Every air cylinder we ship to the postal service needs its type, pressure limit and lot number on it, readable for years: 5,000 a year.

The place is the top face of the body, which is flat, hard anodised aluminium. Measured from the front face, the free area runs back 24 mm to the first screw hole. Across the body it is 57 mm wide, centred, between two grooves in which switches slide. Nothing may reach into the grooves or the screw hole, and the marking may add no more than 0.5 mm to the height.

It is handled with greasy gloves, wiped down, and sees -10 to 60 °C and paper dust.

The marking has to survive grease and wiping on a hard, flat surface. Self-adhesive polyester film does that, where paper would soak and tear. At 0.1 mm it takes a fifth of the permitted height.

The label is 16 mm along the body and 26 across. Centred 10 mm behind the front face it lies from 2 to 18, which leaves 6 mm before the screw hole and about 16 mm to each groove, so placing it by hand needs no jig. The corners are rounded to 0.5 mm, since a sharp corner is the first to lift when the face is wiped. A plain outline like this is cut on a steel-rule die, the cheapest tool for it.

The part in build123d (millimetres):

```python
"""Label."""

from build123d import *

LABEL_L, LABEL_W, LABEL_T, LABEL_R = 16, 26, 0.1, 0.5

with BuildPart() as label:
    with BuildSketch():
        RectangleRounded(LABEL_L, LABEL_W, LABEL_R)
    extrude(amount=LABEL_T)

result = label.part
```
